A microplate lies loosely in a carriage. A small sprung lever must drive it into one corner, so that every well is found again, and must let go when the plate is loaded.

Datum: the lever's pivot; x right, y back.

- Pivot: a 4 mm shoulder screw, 3.2 mm long under its head, on the carriage's flat top.
- The plate's wall has its near corner at (-18, -16), radius 2 mm. Push it left and back with about 2 N.
- A tension spring, 36 mm long when fitted, runs in the y direction to a post at (-9, 43).
- In both loading positions a fixed bar holds the lever open. Its rear face is at y -6, x 6 to 19, and its top lies 10 mm below the carriage's top.
- The carriage ends at x 8 behind a ledge at y -10.7; the ledge may stop the lever when no plate is in.
- No grease near the plates.
- 400 a year.

The lever needs three arms in one plane: one to the plate, one to the spring and one to the release bar. A flat 3 mm blank gives all three, laser cut from C260 brass, which runs dry on the steel shoulder. The pivot is reamed to 4.1 mm, and 3 mm under a 3.2 mm shoulder leaves it free to turn.

The nose reaches 24 mm, to (-12.5, -20.5), and ends in a 3 mm radius. It swings left and back through 11.8°, about 5 mm, onto the plate's corner, so one push seats both directions.

The spring's ear is at (-9, 3). Its lever is roughly a third of the nose's, so the plate feels roughly a third of the spring's pull.

The tail, at (16, -4), takes a pressed pin that hangs past the carriage's edge to the bar. With no plate in, the same pin stops on the ledge. Both pin holes are 3.98 mm for a press fit, in ends 9.5 mm wide that leave 2.8 mm of metal round them.

CAD program (build123d, mm):

```python
"""Pusher."""

from build123d import *

DOWEL = 4
PRESS = 0.02
PUSHER_TAIL = (16, -4)
PUSHER_EAR = (-9, 3)
PUSHER_NOSE = (-12.5, -20.5)
PUSHER_T = 3


def drill(places, d, depth=10):
    with Locations(*places):
        Hole(d / 2, depth)


with BuildPart() as pusher:
    with BuildSketch():
        Circle(7)
        for tip, width in ((PUSHER_NOSE, 6), (PUSHER_TAIL, 9.5), (PUSHER_EAR, 9.5)):
            SlotCenterPoint((tip[0] / 2, tip[1] / 2), tip, width)
    extrude(amount=PUSHER_T)
    drill([Pos()], DOWEL + 0.1)
    drill([Pos(PUSHER_TAIL), Pos(PUSHER_EAR)], DOWEL - PRESS)

result = pusher.part
```
